Two lamps and a swinging mirror in a spectrophotometer must keep their places to each other, and this part carries them on three M4 pillars. From the mirror's axis (x right, y rear, mm) the pillars stand at (0, -58) and (±33, 9); the deuterium lamp, with a 30 mm bulb and a 16 mm base that hangs through, at (-25, -43.3) with M3 screws 20 before and behind; the tungsten socket at (25, -43.3) with M3 screws 12 before and behind and a 12 mm grommet; the motor below, with a 9 mm boss on the axis and M3 screws at (±17.5, -8); 4.2 mm clinched stop posts at (±22.1, 4.9); and a cover 90 mm square, centred at (0, -25), with M3 screws at (0, 27) and (±15, -77). Cooling air enters from below, lamps of up to 30 W are changed on site, a supply stands 49 mm to the left, and 2,000 are made yearly.

What matters here is the position of lamps, mirror and stops relative to each other. One flat blank of DC01 steel carries them all, so no joint between pieces can shift them. It is laser-cut, tapped in a jig, and zinc-plated against rust.

The plate is 3 mm thick, which gives an M3 screw 3 / 0.5 = 6 turns of thread. A technician can therefore change a lamp from above, with no loose nuts underneath.

At 92 × 113 mm it closes the cover's open underside with 1 mm to spare at each side, and reaches under the cover's screws at front and rear.

Two slots of 30 × 4 mm let air in 15 mm in front of the mirror's axis. Their front edges are about 11 mm behind the deuterium bulb, so the draught rises past the mirror and not over the lamp. An 18 mm hole clears the lamp's base by 1 mm all round, and a 9.5 mm hole clears the motor's boss.

CAD program (OpenSCAD, mm):

```openscad
// Lamp plate. Its origin is the middle of its underside, 25 mm in front of the mirror's axis.

$fn = 96;
eps = 0.01;

function polar(radius, angle) = radius * [cos(angle), sin(angle)];
function turn(p, angle) = [p.x * cos(angle) - p.y * sin(angle), p.x * sin(angle) + p.y * cos(angle)];

BEAM_Y = -92;
HOOD_FOOT = 11;
CROSS = [100, BEAM_Y];
SOURCE_AT = [CROSS.x, 89];
LAMP_Z = 57;
LAMP_TOP = 60;
LAMP_OUT = 50;
LAMP_ANGLE = 30;
ARC_AT = SOURCE_AT + polar(LAMP_OUT, -LAMP_ANGLE - 90);
BULB_AT = SOURCE_AT + polar(LAMP_OUT, LAMP_ANGLE - 90);
HOUSE_AT = SOURCE_AT - [0, 25];
HOUSE = [90, 90, 68];
HOUSE_SCREWS = [for (p = [[0, 1], [-15, -1], [15, -1]]) [p.x, p.y * (HOUSE.y / 2 + 7)]];
LAMP_SCREWS = [for (p = [[0, -33], [-33, 34], [33, 34]]) HOUSE_AT + p];
ARC_SCREWS = [for (y = [-20, 20]) ARC_AT + [0, y]];
SOCKET_SCREWS = [for (y = [-12, 12]) BULB_AT + [0, y]];
MOTOR_SCREWS = [for (x = [-17.5, 17.5]) SOURCE_AT + [x, -8]];
SEAT_W = 24;
LAMP_GROMMET = 12;
LIMIT_Y = 10.5;
LIMIT_OUT = 1.5;
POT = [6, 4.5, 7];
SOURCE_STOPS = [for (s = [-1, 1])
    SOURCE_AT + turn([s * (SEAT_W / 2 + LIMIT_OUT + POT[1] + 2.1), LIMIT_Y], -s * LAMP_ANGLE / 2)];

tapped = concat([for (p = HOUSE_SCREWS) HOUSE_AT + p], ARC_SCREWS, SOCKET_SCREWS, MOTOR_SCREWS);
lamp_plate_holes = [
    [tapped, 3],
    [SOURCE_STOPS, 4.2],
    [LAMP_SCREWS, 4.5],
    [[SOURCE_AT], 9.5],
    [[ARC_AT], 18],
    [[BULB_AT], LAMP_GROMMET]
];


module rounded_rectangle(size, radius) {
    offset(r = radius)
        square([size.x - 2 * radius, size.y - 2 * radius], center = true);
}

module slot(length, width) {
    hull()
        for (s = [-1, 1])
            translate([s * (length - width) / 2, 0])
                circle(d = width);
}

module plate() {
    thickness = LAMP_TOP - LAMP_Z;
    difference() {
        linear_extrude(thickness)
            rounded_rectangle([HOUSE.x + 2, HOUSE.y + 2 * HOOD_FOOT + 1], 3);
        for (holes = lamp_plate_holes, p = holes[0])
            translate(concat(p - HOUSE_AT, -eps))
                cylinder(d = holes[1], h = thickness + 2 * eps);
        // air comes in past the motor, behind the lamps
        for (x = [-20, 20])
            translate([x, 10, -eps])
                linear_extrude(thickness + 2 * eps)
                    slot(30, 4);
    }
}

plate();
```
